Technicians recognise this server drive by a purple label on its top face.
- It lies in a flat recess in an aluminium cover: 22.3 x 43.3 mm, corner radius 1.15, 0.12 deep.
- Nothing may stand above the recess's edge, because the drive slides into a narrow bay.
- Air passes over it at about 13 m/s, and the metal reaches about 70 °C.
- It is stuck on by hand at the end of the line, and its outline alone must show which way round it goes.
- Quantity: 200,000 a year.

Polyester film with its own adhesive stays flat and stuck at 70 °C, and a steel-rule die cuts it cheaply from printed roll.

At 22 x 43 mm the label would have 0.15 mm of play on each side of the recess, which is too little to place it by hand. A steel-rule die cuts to about ±0.25 mm, which could leave only 0.025 a side, and an edge that rides up stands above the cover's face. So the label is 21.3 x 42.3 mm: that gives 0.5 of play a side, and still 0.375 with the largest cut. At 0.1 mm thick, adhesive included, it lies 0.02 below the cover's face.

A plain rectangle looks the same after half a turn, so one corner is clipped by 6 mm. All corners are then rounded to 1 mm: they clear the recess's own corners, and the air finds no sharp tip to lift.

CAD program (CadQuery, mm):

```python
"""Top label."""

import cadquery as cq

LABEL_L = 21.3
LABEL_W = 42.3
LABEL_R = 1
LABEL_CLIP = 6
LABEL_T = 0.1

label = (
    cq.Workplane("XY")
    .rect(LABEL_L, LABEL_W)
    .extrude(LABEL_T)
    .edges("|Z and >X and >Y")
    .chamfer(LABEL_CLIP)
    .edges("|Z")
    .fillet(LABEL_R)
)

result = label
```
